Two short antennae stand on a toy robot's head, leaning 41° outward, where a child aged two and up may fall on them, chew them or lift the toy by one. Each is gripped at its root by the two halves of the head as they close: measured along its axis from the head's surface, there is a 4.6 mm round hole from 0.4 to 2.6 mm deep, then a pocket 9.8 mm across down to 5.2 mm, and a shallow recess 5.6 mm across at the mouth. It must stay in under a 90 N pull for ten seconds; 200,000 are needed a year.

A stiff spike at a child's eye level is out, so the antenna is moulded in TPU of 95 Shore A, which bends away but does not stretch out of its hole easily.

The root does the holding. A flange 9.6 mm across and 2.5 mm thick fills the pocket behind a 4.6 mm neck. At 90 N the flange shears at 90 / (π x 4.6 x 2.5) = 2.5 MPa, and the neck carries 90 / 16.6 = 5.4 MPa. No glue is needed.

Outside, the horn is 20.6 mm long. It swells from 5.4 mm at the base to 6.4 mm, then narrows to a rounded tip with no point or edge. The base sits in the recess and hides the hole.

The mould parts along the length. The gate is on the flange, where its mark disappears into the head.

The model, in CadQuery:

```python
"""Antenna."""

import cadquery as cq

PLAY, BOND = 0.1, 0.05  # how far the flange's lower and upper faces slope in toward its rim, for draft
ANTENNA = [(-0.4, 2.7), (3, 3.1), (8, 3.2), (13, 2.8), (17.5, 1.9), (19.8, 1.1), (20.6, 0)]
ANTENNA_NECK, ANTENNA_FLANGE, ANTENNA_ROOT = 2.3, 4.8, (-5.1, -2.6)

(low, high), horn = ANTENNA_ROOT, [(r, h) for h, r in ANTENNA]
antenna = (
    cq.Workplane("XZ")
    .moveTo(0, low)
    .lineTo(ANTENNA_FLANGE, low + PLAY)
    .lineTo(ANTENNA_FLANGE, high - BOND)
    .lineTo(ANTENNA_NECK, high)
    .lineTo(ANTENNA_NECK, horn[0][1])
    .lineTo(*horn[0])
    .spline(horn[1:], tangents=[(0.15, 1), (-1, 0)], includeCurrent=True)
    .close()
    .revolve(360, (0, 0, 0), (0, 1, 0))
)

result = antenna
```
